Floor of the camera pod on a racing drone; it ties two upright walls to the frame.
- Datum: centre of the underside, x toward the tail.
- Four M3 standoffs support it at (±22, ±10.5).
- The walls are 2 mm thick, with inner faces at y = ±15. Each has slots 6.2 × 2.2 mm at x = ±9, centred at z = 1. Between x = ±18.3 they hang down past the floor; beyond that, out to x = ±24.5, they rest at z = 2.
- An M3 × 8 screw enters through each wall at x = 0, z = 1, and needs a steel nut, 5.5 across flats and 2.4 thick.
- Three 1.2 mm camera wires pass down near x = -4, in a grommet for a 4 mm hole and 1 mm panel. Three 0.7 mm wires pass near x = -19.5.
- Load: about 8.5 N down from the walls, at full thrust with a 120 g action camera on the pod. Smallest cutter: 1 mm. 2,000 a year.

The wall slots call for 2 mm tabs, so the floor is routed from 2 mm phenolic laminate, 50 × 34 mm. Its ends keep the full width and carry the walls. There the 8.5 N is about 2.1 N a corner, only 5.5 mm outside a standoff.

Between the ends the sides step in to y = ±15, and two tabs a side, 6 mm wide with chamfered corners, enter the slots.

The wall screws lie in the plane of the sheet. Each runs in a 3.05 mm slot and meets its nut in a 5.55 × 2.5 mm pocket, bearing at y = 12. The laminate there is thin, so I limit the screw to 0.25 N m, a value to be tested.

A 7.5 mm recess thins the sheet to the 1 mm that the grommet grips. An 11 × 3 mm slot passes the nose wires. Round reliefs of 0.55 mm radius let the cutter clear the corners.

CAD program (CadQuery, mm):

```python
"""Pod floor."""

import cadquery as cq

M3_CLEAR = 3.2
POST_X, POST_Y = 22, 10.5
POD_T, POD_INSIDE = 2, 30
FLOOR_L = 50
SKIRT = 18.3
TAB_X, TAB_W, PLAY, TAB_LEAD_IN = 9, 6, 0.2, 0.5
RELIEF_R = 0.55  # lets a 1 mm cutter clear an inside corner
NUT_SLOT, NUT_FACE, SCREW_SLOT_W, SCREW_SLOT_END = (5.55, 2.5), 12, 3.05, 8  # an M3 nut is bonded into each pocket
WIRE_SLOT, WIRE_SLOT_X = (11, 3), -19.5
GROMMET_X, GROMMET_RECESS_D = -4.4, 7.5
GROMMET_HOLE = 4
GROMMET_PANEL = 1
SIGNS = ((1, 1), (-1, 1), (-1, -1), (1, -1))
POSTS = [(sx * POST_X, sy * POST_Y) for sx, sy in SIGNS]


def tabs(width):
    """A pair of tabs that reach through both side plates, with a lead-in at each corner."""
    return (
        cq.Workplane("XY")
        .rect(width, POD_INSIDE + 2 * POD_T)
        .extrude(POD_T)
        .edges("|Z")
        .chamfer(TAB_LEAD_IN)
    )


def nut_pocket():
    """The pocket of a captive nut that bears toward +y. The reliefs spare that face and about half of the walls that stop the nut from turning."""
    width, height = NUT_SLOT
    reliefs = []
    for s in (1, -1):
        reliefs += [(s * width / 2, height / 2 - RELIEF_R + 0.02), (s * (width / 2 - RELIEF_R + 0.05), -height / 2)]
    return (
        cq.Workplane("XY")
        .rect(width, height)
        .extrude(POD_T)
        .pushPoints(reliefs)
        .circle(RELIEF_R)
        .extrude(POD_T)
    )


inner, outer, ear = POD_INSIDE / 2, POD_INSIDE / 2 + POD_T, SKIRT + PLAY
roots = [(ear, -1), (TAB_X + TAB_W / 2, 1), (TAB_X - TAB_W / 2, -1)]
pocket, tab = nut_pocket().translate((0, NUT_FACE - NUT_SLOT[1] / 2, 0)), tabs(TAB_W)

floor = (
    cq.Workplane("XY")
    .rect(FLOOR_L, 2 * outer)
    .extrude(POD_T)
    .edges("|Z")
    .fillet(1.5)
    .cut(cq.Workplane("XY").rarray(1, 2 * outer, 1, 2).rect(2 * ear, 2 * POD_T).extrude(POD_T))
    .union(tab.translate((TAB_X, 0, 0)))
    .union(tab.translate((-TAB_X, 0, 0)))
)
floor = (
    floor.cut(
        cq.Workplane("XY")
        .pushPoints([(sx * (x + way * 0.7 * RELIEF_R), sy * (inner + 0.7 * RELIEF_R)) for x, way in roots for sx, sy in SIGNS])
        .circle(RELIEF_R)
        .extrude(POD_T)
    )
    .cut(
        cq.Workplane("XY")
        .rarray(1, inner + SCREW_SLOT_END + POD_T, 1, 2)
        .slot2D(inner - SCREW_SLOT_END + POD_T + SCREW_SLOT_W / 2, SCREW_SLOT_W, 90)
        .extrude(POD_T)
    )
    .cut(pocket)
    .cut(pocket.rotate((0, 0, 0), (0, 0, 1), 180))
    .cut(cq.Workplane("XY", origin=(GROMMET_X, 0, 0)).circle(GROMMET_HOLE / 2).extrude(POD_T))
    .cut(cq.Workplane("XY", origin=(WIRE_SLOT_X, 0, 0)).slot2D(*WIRE_SLOT, 90).extrude(POD_T))
    .cut(cq.Workplane("XY").pushPoints(POSTS).circle(M3_CLEAR / 2).extrude(POD_T))
    .cut(cq.Workplane("XY", origin=(GROMMET_X, 0, GROMMET_PANEL)).circle(GROMMET_RECESS_D / 2).extrude(POD_T))
)

result = floor
```
